On the outside of a toy robot's right thigh goes a coloured panel that hides two shell screws. It must also give access to the single screw that holds the leg to the hip. Take the hip's axis at the thigh's seam as the datum, with depth outward.

- The thigh's outer face is at depth 9.3 at the hip and slopes outward by 0.135 mm per mm going down. Inside its bevelled edges it runs from 9 mm above the hip to 40 mm below.
- Screws to hide: 18.4 mm ahead, 30.4 below, and 1.5 behind, 25 below.
- Holes in that face: 7.4 mm at the hip, 3.3 mm at 6.5 ahead and 18 below.
- Through the large hole, the thigh's inner half offers a flat seat 0.1 mm past the seam. The hip hub ends 2.4 mm past the seam and has a pilot for a 2.3 mm tapping screw, 7.2 mm deep.
- The leg must come off with a screwdriver.
- 200,000 a year.

One screw can hold both the leg and the panel, if the panel reaches down to where the clamping happens. So a 6.9 mm sleeve runs from its back, through the outer shell, to the seat on the inner half. The screw's head sits in the sleeve on a 1.5 mm floor. A 2.3 x 10 screw then has about 6.2 mm of thread in the hub, and its clamping force passes straight through the sleeve's end and never bends the shell.

A single screw would let the panel turn, so a 3 mm peg enters the second hole. The panel is 2.8 mm thick, and its back slopes with the thigh. It reaches about 36 mm below the hip and covers both shell screws.

It is injection moulded in blue ABS, which needs no paint. A field 1.2 mm deep with four slats gives the outside some relief and leaves about 1.6 mm of wall. The mould's parting follows the sloping back.

The part in CadQuery (millimetres):

```python
"""Right thigh panel."""

import math
import cadquery as cq

DRAFT, PIN_DRAFT = 1.5, 0.7
SEAM = 0.1  # each half stands this far off the middle of its seam
CLEAR_D = 2.6
HEAD_BORE = 4.8
SEAT_D = 7


def tan(degrees):
    return math.tan(math.radians(degrees))


def rim(points, radii):
    """A closed wire through the points, each corner rounded."""
    ends = []
    for i, (p, r) in enumerate(zip(points, radii)):
        a, b = points[i - 1] - p, points[(i + 1) % len(points)] - p
        if not r:
            ends.append((p, None, p))
            continue
        half = a.getAngle(b) / 2
        room = [v.Length * (0.48 if radii[j % len(points)] else 0.95) for v, j in ((a, i - 1), (b, i + 1))]
        run = min(r / math.tan(half), *room)
        bulge = run * math.tan(half) * (1 / math.sin(half) - 1)
        a, b = a.normalized(), b.normalized()
        ends.append((p + a * run, p + (a + b).normalized() * bulge, p + b * run))
    edges = []
    for i, (start, middle, end) in enumerate(ends):
        if middle is not None:
            edges.append(cq.Edge.makeThreePointArc(start, middle, end))
        edges.append(cq.Edge.makeLine(end, ends[(i + 1) % len(ends)][0]))
    return cq.Wire.assembleEdges(edges)


def level(outline, z, inset=0.0, slope=0.0, tilt=(0, 0), foot=0.0):
    """The outline (x, y, corner radius) at height z, drawn in by inset and by the draft's slope above foot."""
    cs = list(outline)
    hand = math.copysign(1, sum(a[0] * b[1] - b[0] * a[1] for a, b in zip(cs, cs[1:] + cs[:1])))
    depth = inset + slope * (z - foot)
    sides = []
    for a, b in zip(cs, cs[1:] + cs[:1]):
        length = math.dist(a[:2], b[:2])
        nx, ny = hand * (a[1] - b[1]) / length, hand * (b[0] - a[0]) / length
        sides.append((nx - slope * tilt[0], ny - slope * tilt[1], nx * a[0] + ny * a[1] + depth))
    points, radii = [], []
    for c, (a, b, e), (p, q, f) in zip(cs, sides[-1:] + sides, sides):
        det = a * q - b * p
        x, y = (e * q - b * f) / det, (a * f - e * p) / det
        points.append(cq.Vector(x, y, z + tilt[0] * x + tilt[1] * y))
        radii.append(c[2] and max(c[2] - math.copysign(1, det * hand) * depth, 0.4))
    return rim(points, radii)


def loft(wires):
    return cq.Workplane(obj=cq.Solid.makeLoft(wires, True))


def pad(outline, top, edge=None, base=SEAM, draft=DRAFT, tilt=(0, 0)):
    """The outline raised from base to top with draft. edge (rise, run) bevels the top edge. tilt slopes the top."""
    at = dict(slope=tan(draft), foot=base)
    wires = [level(outline, base, **at)]
    if edge:
        rise, run = edge
        wires += [level(outline, top - rise, tilt=tilt, **at), level(outline, top, inset=run, tilt=tilt, **at)]
    else:
        wires.append(level(outline, top, tilt=tilt, **at))
    return loft(wires)


def turned(profile):
    """The profile (radius, height) turned about the z axis."""
    return (
        cq.Workplane("XZ")
        .polyline(profile)
        .close()
        .revolve(360, (0, 0, 0), (0, 1, 0))
        .rotate((0, 0, 0), (0, 0, 1), 37)
    )


THIGH_OUT = 9.3
THIGH_TAPER = -0.135
PANEL = ((-22.5, -31.5, 1), (-18, -36, 1), (-7, -31.5, 5), (5, -35.5, 1), (7, 1, 3), (4, 7.6, 3), (-5, 7.6, 3), (-10.5, 2, 3))
PANEL_FIELD = ((-16.5, -30.5, 1), (-7, -27.5, 5), (1.8, -30, 1), (3.6, 4.3, 3.5), (-4, 4.3, 3.5))
PANEL_T, PANEL_SLATS, PANEL_PEG = 2.8, (-11.5, -15.5, -19.5, -23.5), (-6.5, -18)
SLEEVE_FLOOR = 1.5


def make_left_thigh_panel():
    tilt, under = (0, THIGH_TAPER), THIGH_OUT + 0.03
    top, peg_z = under + PANEL_T, under + THIGH_TAPER * PANEL_PEG[1]

    # Sunken field with raised slats
    field = loft([level(PANEL_FIELD, top + z, inset, tilt=tilt) for z, inset in ((-1.2, 0.7), (0.5, -0.3))])
    for y in PANEL_SLATS:
        slat = [(-9 + 0.27 * (y + 13), y - 2.4, 0), (1.2, y - 0.4, 0), (1.2, y + 2.2, 0), (-8.3 + 0.27 * (y + 13), y + 0.2, 0)]
        field = field.cut(pad(slat, top - 0.7, base=8, tilt=tilt))

    # All that lies under the sloping back of the panel
    slab = (
        cq.Workplane("YZ")
        .polyline([(-90, under - 90 * THIGH_TAPER), (90, under + 90 * THIGH_TAPER), (90, -60), (-90, -60)])
        .close()
        .extrude(90, both=True)
    )

    # Screw seat, wider towards the panel, and locating peg
    seat_r, seat_top = (SEAT_D - 0.1) / 2, under + 1
    seat = turned([(0, -SEAM), (seat_r, -SEAM), (seat_r + tan(PIN_DRAFT) * (seat_top + SEAM), seat_top), (0, seat_top)])
    peg = cq.Workplane("XY", origin=(*PANEL_PEG, peg_z - 2.2)).circle(3 / 2).extrude(3)

    # Screw clearance and head bore
    floor = SLEEVE_FLOOR - SEAM
    bore = turned([(0, -1), (CLEAR_D / 2, -1), (CLEAR_D / 2, floor), (HEAD_BORE / 2, floor), (HEAD_BORE / 2 + 0.2, 16), (0, 16)])

    return (
        pad(PANEL, top, (1.4, 1.2), base=7, tilt=tilt)
        .cut(field)
        .cut(slab)
        .union(seat)
        .union(peg)
        .cut(bore)
    )


result = make_left_thigh_panel().mirror("YZ")
```
